The alternator's barrel doesn't touch its two feet. What joins them is your part: two webs per foot, four per set, 160 a year.

All heights and distances are from the shaft's axis:
- **Barrel:** steel, 556 mm outside diameter, 8 mm wall, 340 mm long.
- **Foot:** a flat steel plate, 25 mm thick and 331 mm long, level with the barrel's middle. Its top face is 120 mm below the axis, and it reaches from 256 to 436.5 mm sideways.
- **Foot bolts:** two M20 per foot, 377 mm out and 105 mm either side of the barrel's middle. A socket must reach them from above.
- **Webs:** centred 157.5 mm either side of the barrel's middle.

Each foot stands on two rubber mounts, 372 mm out, that push up with 2.7 kN each, so a web takes 2.7 kN there. Add vibration at 25 Hz, and jolts when the set is put down.

These webs are the only path from barrel to foot, so they must be stiff and must not load the 8 mm barrel at one spot. I cut them by laser from 12 mm S235 and weld them to both. Being flat, one shape serves all four places.

The inner edge follows the barrel's 278 mm radius from the foot's top face to 45 mm above the axis. That gives about 170 mm of weld, which spreads the force into the thin wall.

The outer edge slopes down to a toe 10 mm high, since the bending moment falls to nothing toward the mounts. The toe ends at 428 mm, which leaves 8.5 mm of foot for the weld round it.

Stress is highest beside the barrel, 94 mm inside the mounts, where the web is 165 mm high: 2,700 × 94 / (12 × 165² / 6) = 4.7 MPa. Jolts of many times the weight are therefore harmless.

Between the two webs 303 mm stay open for the bolts and a socket.

The part in FreeCAD (millimetres):

```python
"""Foot gusset."""

import FreeCAD as App
import Part
from FreeCAD import Vector

ALT_MOUNT_TOP = 430  # the face that the foot stands on
CRANK_Z = 575
ALT_R = 278
ALT_FOOT_T = 25
HALF_T = 6

sole = ALT_MOUNT_TOP + ALT_FOOT_T - CRANK_Z
points = [(-428, sole), (-230, sole), (-230, 45), (-284, 45), (-428, sole + 10)]
outline = Part.makePolygon([Vector(-HALF_T, y, z) for y, z in points + points[:1]])
plate = Part.Face(outline).extrude(Vector(2 * HALF_T, 0, 0))
bore = Part.makeCylinder(ALT_R, 2 * HALF_T + 2, Vector(-HALF_T - 1, 0, 0), Vector(1, 0, 0))

result = plate.cut(bore)
Part.show(result)
```
